This pinion passes the carry from one number ring to the next in a pipette's volume counter. Once per turn of the lower ring it moves the upper ring on by a tenth of a turn. In between it must keep the upper ring from drifting.

It runs on a fixed 1 mm steel pin, 8.4 mm from the rings' axis. Heights in mm from the lower ring's underside:
- 3.5: top of the lower ring's drum, radius 7.4.
- 3.5 to 4.4: a locking disc, radius 6.4, with one notch 18° wide.
- 3.5 to 5.3: two teeth, module 0.6, one at each side of the notch.
- 5.4 to 6.6: the upper ring's gear, 20 teeth, module 0.6.
- 6.6: underside of the upper drum, radius 7.4.

The handle's wall is 11.5 mm from the rings' axis. Forces are small, there is no oil, and the pipette is autoclaved at 121 °C. Each has two of these, so 40,000 a year.

A tenth of a turn is two of the upper ring's 20 teeth. The lower ring's pair of teeth also moves the pinion by two. With 8 teeth that is a quarter turn, and the pitch radius of 2.4 mm suits the distance between the axes.

The locking comes from leaving out every other tooth at the level of the disc. A full set would have a tooth pointing at the rings' axis, with its tip at 8.4 − 3.0 = 5.4 mm, inside the disc's 6.4 mm. With four teeth left, two of them straddle the disc about 0.1 mm clear of it and stop the pinion from turning. When the notch comes round, one of them can swing through.

These gaps are 1.0 mm high, just more than the disc. Above them all 8 teeth are present. The length of 2.9 mm leaves 0.2 mm of end play between the drums.

PEEK runs dry on the steel pin, through a 1.08 mm bore, and stands the steam. It is moulded with the teeth along the pull.

The model, in build123d:

```python
"""Carry pinion. Z = 0 is its lower end, drawn 3.55 mm above the lower ring's underside, with 0.05 mm of the end play below it and 0.15 mm above.
The rings' axis lies toward -Y."""

from build123d import *

SPINDLE_D = 7
JOURNAL = SPINDLE_D / 2 + 0.05
RING_PITCH = 5.4
GEAR_TOP = 1.2
DRUM_TOP = 3.5
DISC_TOP = 4.4
CARRY_GEAR = (8, 1.65, [(1.4, 0.33), (2, 0.4), (2.4, 0.42), (2.7, 0.32), (3, 0.14)])
PIN_HOLE = 1.08


def gear(z, teeth, root, tooth, angles=None):
    """A disc with its teeth, or with those at the given angles. A wheel has a gap toward its pinion, which has a tooth there."""
    with BuildSketch(Plane.XY.offset(z)) as sketch:
        Circle(root)
        with Locations(*[Rot(0, 0, angle) for angle in angles or spaced(teeth, 180 / teeth if root > JOURNAL else 0)]):
            Polygon(*[(r, -w) for r, w in tooth], *tooth[::-1], align=None)
    return sketch.sketch


def spaced(count, first=0):
    return [first + k * 360 / count for k in range(count)]


driven = CARRY_GEAR

# Every other tooth is long, and rides on the locking disc between carries
length, short, step = RING_PITCH + GEAR_TOP - DRUM_TOP - 0.2, DISC_TOP - DRUM_TOP + 0.1, RING_PITCH - DRUM_TOP
with BuildPart() as pinion:
    extrude(gear(0, *driven, spaced(4, 45)), short)
    extrude(gear(short, *driven), step - short)
    extrude(gear(step, *CARRY_GEAR), length - step)
    Hole(PIN_HOLE / 2)

result = pinion.part
```
